Twenty-four round-bottomed 2 ml tubes, 10.8 mm in diameter under a 13 mm rim and 40 mm long, sit in an exchangeable block that is held at 4 to 95 °C and orbits on a 3 mm circle at 1,800 rpm, pulling 33 N sideways when full. In mm from the middle of the flat cold plate below it, M4 threads lie at (±61, −3); a collar's window, 112×75 with 132×41 arms centred at y −3 and corners of 5 mm radius where the two meet, surrounds the foot; and a plastic surround, open over 130×76 but for a tab at each end, 111.6 apart, rests 6 up on these tabs, held by M3 screws at (±61, −17) and (±61, 11). Users lift tubes by their rims, change blocks with one hex key, must never fit one backwards, and wipe it with 70% ethanol; the drive's weights are cut for a 0.54 kg block, and 1,500 are made a year.

Aluminium 6061 carries heat quickly from the plate to every tube at little weight, and anodising protects it from condensate and ethanol. It is milled, with a flat underside for contact with the plate. The wells are 11.1 mm wide, which leaves 0.15 mm round a tube, and their bottoms are rounded to 5 mm to follow its tip. At 30 mm deep they leave the rims about 9 mm clear of the block for the fingers, and the 18.5 mm pitch leaves 5.5 mm between rims. Slits 2.5 mm wide and 10 mm deep take off 45 g; with that metal left in, 0.045 × 53 = 2.4 N would go unbalanced. Two flanges 6 mm thick take the M4 screws and are threaded for the surround's M3 screws. They sit 3 mm off the middle, so in a block turned round the holes miss the plate's threads by 6 mm.

The model, in FreeCAD:

```python
"""Block."""

import math

import FreeCAD as App
import Part
from FreeCAD import Vector


def pairs(*places):
    """Each place and its mirror image."""
    return [(side * x, *rest) for x, *rest in places for side in (-1, 1)]


BLOCK_H = 34
COLUMNS, ROWS, PITCH, SLIT = 6, 4, 18.5, 2.5
SLIT_DEPTH = 10
WELL_D, WELL_DEPTH, WELL_MOUTH, WELL_R = 11.1, 30, 12.6, 5  # tube 2 ml hole, round at the bottom like the tube
BLOCK = COLUMNS * PITCH, ROWS * PITCH
FLANGE, FLANGE_Y, FLANGE_R = (131, 40, 6), -3, 5.5  # off the middle, so that the block seats one way round only
BLOCK_HOLES, SURROUND_HOLES = pairs((61, FLANGE_Y)), pairs((61, FLANGE_Y - 14), (61, FLANGE_Y + 14))


def spread(count):
    """Positions at the pitch, centred on the origin."""
    return [(i - (count - 1) / 2) * PITCH for i in range(count)]


def holes(d, z, depth, at=((0, 0),)):
    return [Part.makeCylinder(d / 2, depth, Vector(x, y, z)) for x, y in at]


def both_sides(right):
    """Corners up the right side, and their mirror images down the left."""
    return [*right, *[(-x, *rest) for x, *rest in right[::-1]]]


def footprint():
    """The block's underside with its two flanges."""
    x, y, tip, half = (length / 2 for length in (*BLOCK, *FLANGE[:2]))
    front, rear = FLANGE_Y - half, FLANGE_Y + half
    corners = both_sides([(x, -y), (x, front), (tip, front), (tip, rear), (x, rear), (x, y)])
    points = [Vector(px, py, 0) for px, py in corners]
    return Part.Face(Part.makePolygon(points + points[:1]))


def make_well():
    """One well, with its mouth at z = 0."""
    r, mouth = WELL_D / 2, WELL_MOUTH / 2
    flat = r - WELL_R
    bend = WELL_R * math.sqrt(0.5)
    start = Vector(flat, 0, -WELL_DEPTH)
    middle = Vector(flat + bend, 0, -WELL_DEPTH + WELL_R - bend)
    end = Vector(r, 0, -WELL_DEPTH + WELL_R)
    bottom = Part.makeLine(Vector(0, 0, -WELL_DEPTH), start)
    corner = Part.Arc(start, middle, end).toShape()
    rest = Part.makePolygon([end, Vector(r, 0, r - mouth), Vector(mouth, 0, 0), Vector(0, 0, 0), Vector(0, 0, -WELL_DEPTH)])
    profile = Part.Face(Part.Wire([bottom, corner, *rest.Edges]))
    return profile.revolve(Vector(0, 0, 0), Vector(0, 0, 1), 360)


base = footprint().extrude(Vector(0, 0, FLANGE[2]))
# the upright edges where the flanges meet the block
inner = [
    e for e in base.Edges
    if abs(abs(e.CenterOfMass.x) - BLOCK[0] / 2) < 0.01
    and abs(abs(e.CenterOfMass.y - FLANGE_Y) - FLANGE[1] / 2) < 0.01
]
base = base.makeFillet(FLANGE_R, inner)

block = Part.makeBox(*BLOCK, BLOCK_H, Vector(-BLOCK[0] / 2, -BLOCK[1] / 2, 0))
block = block.fuse(base).removeSplitter()

slit_z = BLOCK_H - SLIT_DEPTH
for x in spread(COLUMNS - 1):
    block = block.cut(Part.makeBox(SLIT, BLOCK[1], SLIT_DEPTH, Vector(x - SLIT / 2, -BLOCK[1] / 2, slit_z)))
for y in spread(ROWS - 1):
    block = block.cut(Part.makeBox(BLOCK[0], SLIT, SLIT_DEPTH, Vector(-BLOCK[0] / 2, y - SLIT / 2, slit_z)))

well = make_well()
wells = [well.translated(Vector(x, y, BLOCK_H)) for x in spread(COLUMNS) for y in spread(ROWS)]
block = block.cut(wells)
block = block.cut(holes(4.5, 0, FLANGE[2], BLOCK_HOLES))
block = block.cut(holes(3, 0, FLANGE[2], SURROUND_HOLES))

result = block.removeSplitter()
Part.show(result)
```
